- Carries a swinging arm on a servo motor's shaft. The arm reverses twice a second, so no play is allowed.
- Datum: the motor's flange face; distances run forward along the shaft.
- Shaft: 14 mm, ends at 30 mm, with a 15 mm step up to 4 mm. Key 5 mm wide from 8 to 28 mm, its top 9 mm from the axis.
- Arm: rear face at 43 mm; four M4 screws on a 24 mm circle at 45°, entering 7 mm, and two 4 mm dowels on the same circle, straight above and below the axis when the arm is upright, entering 8.5 mm.
- Room: a fixed 35 mm bore surrounds the hub from 17 to 41 mm, and a 42 mm bore nearer the motor.
- Tool access: one 9.5 mm hole from above, at 11 mm, 11.3 mm to the side of the axis.
- Torque: 3.8 N m peak, both ways. 300 a year.

A key alone would knock at each reversal, so the hub is keyed and also clamps the shaft. At 3.8 N m the key carries 543 N, about 18 MPa on its side, which C45 takes easily. Hub and bore are turned, the keyway is broached, and the slits are sawn.

The hub is 32 mm across, 1.5 mm clear of the fixed bore, and 39 mm long. Its 14 mm bore is 26 mm deep and ends on a ledge around an 11 mm hole. The ledge stops on the shaft's end, so the arm lands at 43 mm without measuring. A 1 mm chamfer at the mouth clears the shaft's step.

Only the first 14 mm is made to flex: a lengthwise slit and a cross cut free two jaws there. One M5 screw draws them together, 7 mm from the motor end and 11.3 mm off the axis, right under the access hole. Beyond the saw's run-out, 17 mm of length is left for the arm's screws and dowels.

The part in OpenSCAD (millimetres):

```openscad
/*
Arm hub. Z runs forward from its motor end, 4 mm in front of the motor's flange face; Y points up when the arm is upright.
*/

$fn = 96;
eps = 0.01;

TAP_DRILL = 3.3;  // M4
CLEAR = 5.5;  // M5
DRILL_POINT = 140;
EDGE = 0.3;  // broken edges, mouths of tapped and reamed holes
LEAD_IN = 0.5;  // mouths of bores, ends of shafts
SHAFT_D = 14;
SHAFT_L = 30;
SHAFT_SHOULDER = 4;
KEY_W = 5;
KEYWAY_TOP = 9.3;
HUB_D = 32;
HUB_L = 39;
HUB_PCD = 24;
HUB_THREAD = 9;
HUB_DRILL = 12;
HUB_SEAT_L = SHAFT_L - SHAFT_SHOULDER;
HUB_LEDGE_D = 11;  // the ledge stops on the shaft's end
HUB_MOUTH = 1;  // the mouth clears the shaft's step
PINCH_X = 11.3;
PINCH_Z = 7;
PINCH_SEAT = 5;
PINCH_CBORE = 9;
SLIT_W = 1.5;
COLLAR_L = 14;
SAW_D = 32;
SAW_AT = [20.5, 6.5];
ARM_SCREWS = [45, 135, 225, 315];  // angles on the pitch circle
ARM_DOWELS = [90, 270];

module blank() {
    r = HUB_D / 2;
    rotate_extrude()
        polygon([
            [0, 0], [r - LEAD_IN, 0], [r, LEAD_IN],
            [r, HUB_L - LEAD_IN], [r - LEAD_IN, HUB_L], [0, HUB_L]
        ]);
}

module bore() {
    seat = SHAFT_D / 2;  // H7 on the shaft of a 60 mm servo
    ledge = HUB_LEDGE_D / 2;
    rotate_extrude()
        polygon([
            [0, -eps], [seat + HUB_MOUTH, -eps], [seat + HUB_MOUTH, 0], [seat, HUB_MOUTH],
            [seat, HUB_SEAT_L], [ledge, HUB_SEAT_L],
            [ledge, HUB_L - LEAD_IN], [ledge + LEAD_IN, HUB_L], [ledge + LEAD_IN, HUB_L + eps], [0, HUB_L + eps]
        ]);
}

// A tapped or reamed hole from Z = 0 downward, with the drilled hole below it.
module blind(d, depth, drill_d, drill_depth) {
    r = d / 2;
    core = drill_d / 2;
    point = core / tan(DRILL_POINT / 2);
    rotate_extrude()
        polygon([
            [0, eps], [r + EDGE, eps], [r + EDGE, 0], [r, -EDGE], [r, -depth],
            [core, -depth], [core, -drill_depth], [0, -drill_depth - point]
        ]);
}

module pinch_screw() {
    translate([-PINCH_X, 0, PINCH_Z])
        rotate([-90, 0, 0]) {
            cylinder(d = 5, h = HUB_D, center = true);
            cylinder(d = CLEAR, h = HUB_D);
            translate([0, 0, PINCH_SEAT])
                cylinder(d = PINCH_CBORE, h = HUB_D);
        }
}

difference() {
    blank();
    bore();

    // keyway
    translate([0, -KEY_W / 2, -eps])
        cube([KEYWAY_TOP, KEY_W, HUB_L + 2 * eps]);

    for (a = ARM_SCREWS)
        rotate(a)
            translate([HUB_PCD / 2, 0, HUB_L])
                blind(4, HUB_THREAD, TAP_DRILL, HUB_DRILL);
    for (a = ARM_DOWELS)
        rotate(a)
            translate([HUB_PCD / 2, 0, HUB_L])
                blind(4, HUB_THREAD, 3.8, HUB_THREAD + 1);

    // cross cut that frees the jaws
    translate([-HUB_D, -HUB_D / 2 - 1, COLLAR_L])
        cube([HUB_D, HUB_D + 2, SLIT_W]);

    // slit between the jaws, with the saw's run-out
    rotate([90, 0, 0])
        linear_extrude(SLIT_W, center = true)
            hull()
                for (y = [SAW_AT[1], SAW_AT[1] - SAW_D])
                    translate([-SAW_AT[0], y])
                        circle(d = SAW_D);

    pinch_screw();
}
```
